The column of a gear shaping machine slides on two flat steel ways to feed the cutter into the work. We need the sliding layer between them.

- The column puts about 21,000 N on the two ways together.
- Each way is ground, 100 mm wide and 900 mm long. The column's foot is 600 mm long and travels 280 mm.
- The column's sole stands 2 mm above the ways.
- Speeds run from a slow creep during infeed, which must not jerk, to 167 mm/s.
- Metered oil arrives through a 6.5 mm hole in the sole, above the middle of each way and halfway along the foot. It has to reach most of the surface.
- The layer stays with the column. Nothing may stand proud of its sliding face.
- 60 pieces a year.

Iron on steel tends to stick and then jump at creeping speed. A PTFE liner has nearly the same friction at rest as in motion, so I bond a 2 mm strip of it under the sole. Glue doesn't hold on bare PTFE, so the strip is bought with one face etched for bonding. That face goes against the sole, and the groove is milled in the other.

It is as long as the foot, 600 mm, and 98 mm wide, which keeps it 1 mm inside each edge of the way. The pressure is 10,500 N / (600 x 98 mm) = 0.18 MPa. With 280 mm of travel it needs 880 of the way's 900 mm, so it never overhangs.

A 7 mm hole meets the oil feed. From there a groove 4 mm wide zigzags toward both ends and swings 30 mm to each side of the middle, so that the column's travel wipes oil over most of the face. It stops 58 mm short of the ends; an open end would let the oil run out instead of spreading. It is milled 1 mm deep, which leaves 1 mm of liner under it.

The model, in CadQuery:

```python
"""Way liner."""

import math

import cadquery as cq

WAY_W = 100
LINER_T = 2
OIL_GROOVE, OIL_GROOVE_W, OIL_GROOVE_DEEP = [(80 * k, 30 * (0, 1, 0, -1)[k % 4]) for k in (-3, -1, 1, 3)], 4, 1
FOOT_X = (-860, -260)

liner = cq.Workplane("XY").box(FOOT_X[1] - FOOT_X[0], WAY_W - 2, LINER_T, centered=(True, True, False))

# the oil groove, in the sliding face at z = 0, zigzags from the feed hole toward both ends and stops 58 short of them
groove = cq.Workplane("XY")
for (ax, ay), (bx, by) in zip(OIL_GROOVE, OIL_GROOVE[1:]):
    length = math.hypot(bx - ax, by - ay) + OIL_GROOVE_W
    angle = math.degrees(math.atan2(by - ay, bx - ax))
    groove = groove.union(
        cq.Workplane("XY")
        .center((ax + bx) / 2, (ay + by) / 2)
        .slot2D(length, OIL_GROOVE_W, angle)
        .extrude(OIL_GROOVE_DEEP)
    )

liner = liner.cut(groove).faces(">Z").workplane(origin=(0, 0, LINER_T)).hole(7)

result = liner
```
